A glider's wing spar is a box 1,098 mm long: two carbon caps, each 15 mm wide, inside a thin carbon sleeve that is drawn over them wet with epoxy and carries the shear. Two of these webs, one along each edge of the caps, keep the caps apart and back the sleeve's sides; the gap between the caps is 17.1 mm in the middle and falls evenly to 14.9 mm at each end. In the hardest turn each cap carries 1,870 N while the spar bends to a radius of 5.5 m, which squeezes the webs; twelve are needed a year, and mass matters.

Since the sleeve takes the shear, the web only has to resist being squeezed and give the wet sleeve a flat side to lie against. The squeeze is the cap force over the bend radius: 1,870 N / 5.5 m = 0.34 N per mm of length. Two webs 2 mm thick share it at 0.34 / 4 = 0.085 MPa, which rigid foam carries with a wide margin, at a fraction of the mass of wood.

So the web is a strip of 2 mm rigid PMI foam sheet; PVC foam must not be used, as it gives off hydrogen chloride under the laser. Its side view is laser-cut: 1,098 mm long, 17.1 mm deep in the middle and 14.9 mm at the ends, with straight edges between, so the caps lie flat along it. It has no holes or joints, and the same piece serves both edges of the spar.

CAD program (CadQuery, mm):

```python
"""Spar web. It spaces the caps and backs the sleeve, which carries the shear: 14 MPa at 12 g with full aileron."""

import cadquery as cq

PANEL_RIBS = (245, 326, 389, 470, 550, 640)
SPAR_LENGTH = 2 * PANEL_RIBS[4] - 2
SPAR_DEPTH = (18.8, 16.6)
CAP_THICK = 0.6
WEB_THICK = 2
SLEEVE_WALL = 0.25

inset = SLEEVE_WALL + CAP_THICK
root, tip = (depth / 2 - inset for depth in SPAR_DEPTH)

# Flat in XY, x along the span
result = (
    cq.Workplane("XY")
    .polyline(
        [
            (-SPAR_LENGTH / 2, -tip),
            (0, -root),
            (SPAR_LENGTH / 2, -tip),
            (SPAR_LENGTH / 2, tip),
            (0, root),
            (-SPAR_LENGTH / 2, tip),
        ]
    )
    .close()
    .extrude(WEB_THICK / 2, both=True)
)
```
